- Wall between the wet and the electrical side of a hosed-down cabinet; 300 a year.
- Datum: y from the cabinet's middle, z from the ground.
- Stands on the floor at z 140.2, and is welded to frame tubes from y −374 to 398.8, up to z 825.5. Two 30 mm square tubes cross it, centred at (−359, 700) and (383.8, 825.5).
- Nine pumps, y −325 to −125 in steps of 25, z alternately 620 and 680. Their 32 mm motors pass through; M4 screws sit 27 above and below.
- A drip tray on the dry side has its inner floor at z 578.2, and must drain to the wet side.
- M4 points: generator (7.5 kg) y −327 and 7, z 177 and 413; supply y 120.5 and 349.5, z 484.5 and 575.5; drivers z 700, y −35, 75, 95, 205, 225, 335; rail z 320, y 87 and 357.
- Board, M3: y −300, −190, −80; z 476 and 544.
- Lead grommet 16 at (50, 420); M5 earth at (70, 230).

Nearly everything this wall does is a hole in the right place, so it is one flat laser-cut sheet of 304, with no bends. It is 2 mm thick: under the generator, a 1.2 mm sheet would bend (2 / 1.2)³ = 4.6 times as far.

Two notches of 31 mm let the frame's tubes pass, with 0.5 to spare on each side. The pump motors get 33 mm holes, 1 over their size. In two staggered rows the pumps stand 50 apart in each row, though their lines are only 25 apart.

All M4 points are 5.4 mm holes for clinch nuts, and the board's are 4.2 for clinch stand-offs. Screws then go in from one side, and no loose nut has to be held behind the wall.

Three slots of 40 × 4 start level with the drip tray's floor, so a leaking pump drains back to the wet side and no puddle stays by the electrics.

CAD program (CadQuery, mm):

```python
"""Partition."""

import cadquery as cq

CLEAR = {3: 3.4, 4: 4.5, 5: 5.5, 6: 6.6, 8: 9.0}  # ISO 273 medium
CLINCH_HOLE = {3: 4.2, 4: 5.4, 5: 6.4}


def corners(dx, dy):
    return [(sx * dx, sy * dy) for sx in (-1, 1) for sy in (-1, 1)]


HALF_D = 400
SKIN = 1.2
SHEET = 1.5
CASTOR_H, PAD_T = 101, 8
BASE_Z = CASTOR_H + PAD_T
TOP_Z = 842
OPENING = (-329, 191)  # between the stiles
APRON_Z = 690
TUBE = 30
FRAME_FRONT, FRAME_REAR = -374, HALF_D - SKIN
FRAME_Y = (FRAME_FRONT + TUBE / 2, FRAME_REAR - TUBE / 2)
FRAME_TOP, DECK_Z = TOP_Z - SHEET, BASE_Z + TUBE
DOOR_RAIL_Z = APRON_Z + 10
TOP_RAIL_Z = FRAME_TOP - TUBE / 2
FLOOR_Z = DECK_Z + SKIN
PARTITION_T, PARTITION_X = 2, OPENING[1]
WET_X = PARTITION_X - PARTITION_T
NOZZLE_PITCH = 26
NOZZLES = [(c * NOZZLE_PITCH, r * NOZZLE_PITCH) for c in (-1.5, -0.5, 0.5, 1.5) for r in (1, 0, -1) if r > -1 or abs(c) < 1]
PUMP_HOLES = (-27, 27)
PUMP_MOTOR = (32, 58)
LINE_Y = [-325 + 25 * k for k in range(len(NOZZLES))]  # nine sauces, and the water
PUMPS = [(y, 680 if k % 2 else 620) for k, y in enumerate(LINE_Y[:-1])]
DRIP_TRAY, WEEP = ((PARTITION_X, 256), (-342, -100), (577, 590)), (40, 4)  # under the pumps' motors; it drains back to the wet side
GENERATOR_AT, GENERATOR = (-160, 295), (320, 260, 120)
SUPPLY_AT, SUPPLY = (235, 530), (215, 115, 50)
STEP_DRIVERS_AT, STEP_DRIVER = [(20, 700), (150, 700)], (96, 76, 40)
BLDC_DRIVER_AT, BLDC_DRIVER = (280, 700), (96, 60, 30)
EAR = 7
DIN_AT = (222, 320)
DIN_HOLES = (-135, 135)
BOARD_AT = (-190, 510)
BOARD_HOLES = [(x, y) for x in (-110, 0, 110) for y in (-34, 34)]
GROMMET_AT = (50, 420)
EARTH_STUD = (70, 230)


def shifted(at, places):
    return [(at[0] + u, at[1] + v) for u, v in places]


def ears(size):
    """The screw holes in the two mounting ears of a boxed unit."""
    return corners(size[0] / 2 + EAR, size[1] / 2 - 12) if size[1] > 100 else [(s * (size[0] / 2 + EAR), 0) for s in (-1, 1)]


UNIT_SCREWS = [*shifted(GENERATOR_AT, ears(GENERATOR)), *shifted(SUPPLY_AT, ears(SUPPLY)), *shifted(BLDC_DRIVER_AT, ears(BLDC_DRIVER)),
               *[p for at in STEP_DRIVERS_AT for p in shifted(at, ears(STEP_DRIVER))]]
DIN_SCREWS = [(DIN_AT[0] + u, DIN_AT[1]) for u in DIN_HOLES]
PUMP_SCREWS = [(y, z + dz) for y, z in PUMPS for dz in PUMP_HOLES]

partition = (
    cq.Workplane("YZ")
    .workplane(offset=WET_X)
    .moveTo((FRAME_FRONT + FRAME_REAR) / 2, (FLOOR_Z + TOP_RAIL_Z) / 2)
    .rect(FRAME_REAR - FRAME_FRONT, TOP_RAIL_Z - FLOOR_Z)
    .extrude(PARTITION_T)
    .pushPoints([(FRAME_Y[0], DOOR_RAIL_Z), (FRAME_Y[1], TOP_RAIL_Z)])
    .rect(TUBE + 1, TUBE + 1)
    .cutThruAll()
    .pushPoints(PUMPS)
    .circle((PUMP_MOTOR[0] + 1) / 2)
    .cutThruAll()
    .pushPoints([(y, DRIP_TRAY[2][0] + SKIN + WEEP[1] / 2) for y in LINE_Y[1:-1:3]])
    .slot2D(*WEEP)
    .cutThruAll()
    .pushPoints(PUMP_SCREWS + UNIT_SCREWS + DIN_SCREWS)
    .circle(CLINCH_HOLE[4] / 2)
    .cutThruAll()
    .pushPoints(shifted(BOARD_AT, BOARD_HOLES))
    .circle(CLINCH_HOLE[3] / 2)
    .cutThruAll()
    .pushPoints([GROMMET_AT])
    .circle(16 / 2)
    .cutThruAll()
    .pushPoints([EARTH_STUD])
    .circle(CLEAR[5] / 2)
    .cutThruAll()
)

result = partition
```
